- Centres the lower half of a split pipe clamp on a subsea pipeline; one at each end of the half.
- Datum: the pipe's axis. Pipe 711 mm outside, between 707 and 715.
- Joins the end face of a steel half shell, radius 380 to 420 mm, below the split.
- Two screws in the upper half press on the pipe at 45 degrees either side of the top, 50 kN each. They draw this part up against the pipe's underside.
- Must not reach beyond radius 420: the clamp stands on deck at that height.
- Salt water, 3,000 m.
- Yearly need: 4.

The two screws pull the clamp up with 2 × 50 × sin 45° = 71 kN. A full curved seat would touch a pipe of uncertain diameter at unpredictable places, so I use two lands, 30 degrees either side of the bottom. Each takes 71 / (2 × cos 30°) = 41 kN.

The ring is a half circle of 40 mm S355 plate, plasma-cut with its lands in one outline. Its bore radius of 360 mm clears the largest pipe by 2.5 mm. The lands stand 4.5 mm further in, with flat faces 60 mm wide that touch a nominal pipe at their middle. A pipe at either size limit shifts the centre by only about 2.3 mm.

The outer radius is 410 mm. That overlaps the shell's end by 30 mm, and leaves a 10 mm step for the weld inside the 420 mm limit.

The part in CadQuery (millimetres):

```python
"""Seat ring, drawn upside down: Z is the pipe's axis, and +Y points down."""

import cadquery as cq

PIPE_D = 711
SHELL_R = 380
GRIP_RING_R = (360, 450)
SEAT_RING_R, SEAT_RING_T, LAND_W, LAND_APART = (GRIP_RING_R[0], 410), 40, 60, 60  # the lands centre the clamp on the pipe: their width, and the angle between them


def half_ring(inner, outer, plane):
    return (
        cq.Workplane(plane)
        .moveTo(outer, 0)
        .threePointArc((0, outer), (-outer, 0))
        .lineTo(-inner, 0)
        .threePointArc((0, inner), (inner, 0))
        .close()
    )


lands = (
    cq.Workplane("XY")
    .polarArray(PIPE_D / 2, 90 - LAND_APART / 2, LAND_APART, 2)
    .rect(SHELL_R - PIPE_D / 2, LAND_W, centered=(False, True))
    .extrude(SEAT_RING_T)
)

result = half_ring(*SEAT_RING_R, "XY").extrude(SEAT_RING_T).union(lands)
```
